Design the head of a drone's retracting leg, the piece that pivots; 120 a year. Datum: the middle of the pivot. z is the pivot's axis, and the leg's strut leaves toward −y.

- Pivot: bushes for 6 mm pins, their flanges' faces at z = ±33.1. The pins are 20 mm long and stand 7 mm out of you.
- Strut: 22 mm tube, its end at y = −22, with a 4.1 mm hole along z at y = −44.
- Two links run on 6 mm pins, 24 mm from the pivot at 127° from +x. They need their inner faces at z = ±18.
- A sleeve between the links swings past on the −x side, to within 15.5 mm of the strut's axis.

On landing the ground pushes up with 441 N, 385 mm down a leg that leans 13°. The links then push with 2,030 N together, and the pivot holds 2,470 N. The leg swings 80°. Outdoors.

Three things meet here at odd angles, so one block of 6061-T6, milled one side at a time, is simpler than joined pieces.

The body is 28 mm square, which leaves 3 mm of wall round the strut and stays clear of the passing sleeve. The strut sits 38 mm deep in a 22.1 mm bore, and an M4 cross bolt keeps it in.

The lever is 36 mm wide over its faces, to set the links' distance. Its tip has 5.5 mm radius round the pin, and 5.5 mm fillets lead into the body.

A 14 mm boss, 66 mm long, reaches to 0.1 mm from each bush. It is the weakest place: half of 2,470 N acts 18 mm beyond the lever's hub, so 22.2 N m / 260 mm³ = 85 MPa, about a third of yield.

The pin holes are reamed to 5.98 mm for a press fit, right through, so that both ends lie in line. They and the strut's bore have a lead-in.

CAD program (CadQuery, mm):

```python
"""Knuckle. The head of a leg; the strut leaves toward -y."""

import math
import cadquery as cq

LEAD_IN = 0.5
LEG_SPLAY = 13
LEG_RANGE = 80
LEG_D = 22
LEG_SEAT = LEG_D + 0.1
FITTING_W, CROSS_HOLE = 28, 4.1  # the body's width, and the hole for the M4 cross bolt
KNUCKLE_L, KNUCKLE_FLOOR, KNUCKLE_BOLT = 60, 22, 44
PIVOT_D = 6
BOSS_D = 14
BOSS_Z = 33
LEVER_Z = 18
LEVER_R = 24
LEVER_TIP = 5.5
LEVER_HUB = 9
LEVER_ANGLE = 180 - LEG_RANGE / 2  # with the leg down
PIVOT_FIT = PIVOT_D - 0.02


def polar(radius, angle):
    return radius * math.cos(math.radians(angle)), radius * math.sin(math.radians(angle))


def lever_outline(hub, tip, reach, angle=0):
    """A sketch of two circles and their tangents."""
    spread = math.degrees(math.acos((hub - tip) / reach))
    end = cq.Vector(*polar(reach, angle))
    left, right = [
        (cq.Vector(*polar(hub, angle + a)), end + cq.Vector(*polar(tip, angle + a)))
        for a in (spread, -spread)
    ]
    return (
        cq.Workplane("XY")
        .moveTo(left[0].x, left[0].y)
        .threePointArc(polar(-hub, angle), (right[0].x, right[0].y))
        .lineTo(right[1].x, right[1].y)
        .threePointArc(polar(reach + tip, angle), (left[1].x, left[1].y))
        .close()
    )


angle = LEVER_ANGLE - LEG_SPLAY
knuckle = (
    cq.Workplane("XY")
    .moveTo(-FITTING_W / 2, 0)
    .threePointArc((0, FITTING_W / 2), (FITTING_W / 2, 0))
    .lineTo(FITTING_W / 2, -KNUCKLE_L)
    .lineTo(-FITTING_W / 2, -KNUCKLE_L)
    .close()
    .extrude(FITTING_W / 2, both=True)
    .union(lever_outline(LEVER_HUB, LEVER_TIP, LEVER_R, angle).extrude(FITTING_W / 2, both=True))
    .edges("|Z")
    .filter(lambda e: e.Center().y > 0.1 and abs(math.hypot(e.Center().x, e.Center().y) - FITTING_W / 2) < 0.01)
    .fillet(5.5)
    .union(lever_outline(LEVER_HUB, LEVER_TIP, LEVER_R, angle).extrude(LEVER_Z, both=True))
    .union(cq.Workplane("XY").circle(BOSS_D / 2).extrude(BOSS_Z, both=True))
)
knuckle = (
    knuckle.copyWorkplane(cq.Workplane("XY", origin=(0, 0, BOSS_Z)))
    .pushPoints([(0, 0), polar(LEVER_R, angle)])
    .hole(PIVOT_FIT)
    .edges("%CIRCLE")
    .edges(cq.selectors.RadiusNthSelector(0))
    .chamfer(LEAD_IN)
)
knuckle = (
    knuckle.copyWorkplane(cq.Workplane("XZ", origin=(0, -KNUCKLE_L, 0)))
    .pushPoints([(0, 0)])
    .cskHole(LEG_SEAT, LEG_SEAT + 2 * LEAD_IN, 90, depth=KNUCKLE_L - KNUCKLE_FLOOR)
    .copyWorkplane(cq.Workplane("XY", origin=(0, 0, FITTING_W / 2)))
    .pushPoints([(0, -KNUCKLE_BOLT)])
    .hole(CROSS_HOLE, FITTING_W)
)

result = knuckle
```
